A screw from below holds the front of a glider's fin to its foam tail boom, and its head would sink into the foam. We need a hard seat for it.

Take the lower end of the fin's plastic post as zero, measuring down. The post is 6.5 mm across at its root and slightly tapered, with a pilot hole for a 2.9 × 9.5 mm tapping screw. The screw has a pan head 5.5 mm across and 2.4 mm high. The boom's outer skin lies 16 mm below zero on the centre line and 15.5 mm at 8 mm to either side. Nothing should stand more than 0.3 mm proud of it. The foam between will be moulded to suit your part, which is glued in. Allow for 100 N of screw tension, put on with a hand screwdriver from outside. It lives outdoors. One per aircraft, 20,000 a year.

The screw should squeeze hard plastic only. So the cup reaches right up to the post, and its 1.5 mm floor is trapped between the post's end and the screw's head. At 100 N the head bears on about 15 mm², or 7 MPa, which ASA takes. That leaves 8 mm of the screw to bite in the post.

From the floor a tube 9 mm across runs down to a flange 16 mm across and 1.2 mm thick. The flange bears on the foam 14.5 mm below the post's end and pulls the boom up against the tail over a wide ring. Its outer face stops at 15.7 mm, which is inside the skin on the centre line and 0.2 mm proud at the sides.

The well is 6.2 mm wide at the floor, so the head passes and a screwdriver follows. It widens slightly toward the mouth, and the outside narrows toward the floor, so the injection moulding leaves both tool halves.

The model, in CadQuery:

```python
"""Screw cup. z points up, and the post's lower end, from which the depths are measured, lies at z = -44."""

import math
import cadquery as cq

POST_END = -44
CUP_D, CUP_BORE, CUP_FLANGE, CUP_SEAT = 9, 6.2, 16, -58.5


def tan(degrees):
    return math.tan(math.radians(degrees))


def screw_well(mouth):
    """Half the section of the well in which a tail screw's head sits."""
    floor = POST_END - 1.5
    return [(0, POST_END + 1), (0, mouth), (CUP_BORE / 2 + (floor - mouth) * tan(0.6), mouth), (CUP_BORE / 2, floor), (1.7, floor), (1.7, POST_END + 1)]


mouth = CUP_SEAT - 1.2
well = cq.Workplane("XZ").polyline(screw_well(mouth)).close().revolve(360, (0, 0, 0), (0, 1, 0))
cup = (
    cq.Workplane("XZ")
    .polyline([(0, POST_END), (0, mouth), (CUP_FLANGE / 2, mouth), (CUP_FLANGE / 2, CUP_SEAT), (CUP_D / 2 + 0.1, CUP_SEAT), (CUP_D / 2 - 0.1, POST_END)])
    .close()
    .revolve(360, (0, 0, 0), (0, 1, 0))
    .cut(well)
)

result = cup
```
